A drone's pusher motor must come out to the rear without opening the body. It is bolted to this part, which is then fixed inside a round plastic mount. Datum: the shaft's axis; angles from the right, anticlockwise seen from behind.

- Motor: four M3 threads at (±8, 0) and (0, ±9.5) mm. A 6.4 mm circlip and the shaft's end stand out of its face by up to 2 mm.
- Its leads leave through 5 mm holes, 9.8 mm from the axis at 45, 135, 225 and 315 degrees.
- Mount: bore 44.1 mm, with bosses for 2.2 mm tapping screws 19.6 mm from the axis at 15, 165 and 270 degrees.
- Cooling air from the body must flow past.
- Thrust is about 10 N either way, torque 0.2 N·m.
- The motor gets warm.
- 1,000 a year.

The motor's heat rules out a thin plastic plate, and a flat outline needs no tooling at 1,000 a year. So it is laser-cut 6061-T6 sheet, 1.5 mm thick, tumbled and anodised.

A disc of 29 mm carries the motor on four 3.2 mm holes. An 8 mm bore clears the circlip and the shaft's end. Four notches, 5.6 mm wide, run from the lead holes out to the edge, so the wires lie clear of the metal and needn't be threaded through.

Three arms, 8 mm wide, reach the bosses, and the air passes between them. Their tips lie on a 43.8 mm circle. That leaves 0.15 mm a side in the bore, so the tips guide the plate in. The 2.2 mm screws have less play, 0.1 mm a side in their 2.4 mm holes, so it is they that centre the motor.

The two upper arms carry most of the thrust, 4 N each, with their screws 12 mm out from the motor's. Across the motor's screw hole, between two notches, some 5.5 mm of metal is left, so that is 48 / 2.1 mm³ = 23 MPa, which is low for this alloy. The torque puts only 3.4 N on each screw.

The part in CadQuery (millimetres):

```python
"""Motor plate."""

import math
import cadquery as cq

BOARD_HOLE = 2.4
COWL_D = 47
COWL_BORE = 43.8
PLATE_T, PLATE_D, PLATE_BORE, PLATE_ARM, PLATE_NOTCH, PLATE_CIRCLE, PLATE_TURNS = 1.5, 29, 8, 8, 5.6, 19.6, (15, 165, 270)
MOTOR_HOLES = [(8, 0), (-8, 0), (0, 9.5), (0, -9.5)]
MOTOR_HOLE = 3.2
WIRE_CIRCLE = 9.8


def sin(degrees):
    return math.sin(math.radians(degrees))


def cos(degrees):
    return math.cos(math.radians(degrees))


def plate_screws():
    return [(PLATE_CIRCLE * cos(turn), PLATE_CIRCLE * sin(turn)) for turn in PLATE_TURNS]


def make_motor_plate():
    """The tips of its arms guide it into the mount, its screws centre it, and the air passes between the arms. The leads lie clear in its notches"""
    plate = cq.Workplane("XY").circle(PLATE_D / 2).extrude(PLATE_T)
    arm = cq.Workplane("XY").box(COWL_D / 2, PLATE_ARM, PLATE_T, centered=(False, True, False))
    for turn in PLATE_TURNS:
        plate = plate.union(arm.rotate((0, 0, 0), (0, 0, 1), turn))
    plate = plate.intersect(cq.Workplane("XY").circle(COWL_BORE / 2).extrude(PLATE_T))

    holes = (
        cq.Workplane("XY")
        .circle(PLATE_BORE / 2)
        .extrude(PLATE_T)
    )
    motor_holes = (  # M3 on the motor's 16 x 19 cross
        cq.Workplane("XY")
        .pushPoints(MOTOR_HOLES)
        .circle(MOTOR_HOLE / 2)
        .extrude(PLATE_T)
    )
    notches = (
        cq.Workplane("XY")
        .polarArray(WIRE_CIRCLE + PLATE_D / 2, 45, 360, 4)
        .slot2D(PLATE_D + PLATE_NOTCH, PLATE_NOTCH)
        .extrude(PLATE_T)
    )
    screws = (
        cq.Workplane("XY")
        .pushPoints(plate_screws())
        .circle(BOARD_HOLE / 2)
        .extrude(PLATE_T)
    )
    return plate.cut(holes).cut(motor_holes).cut(notches).cut(screws)


result = make_motor_plate()
```
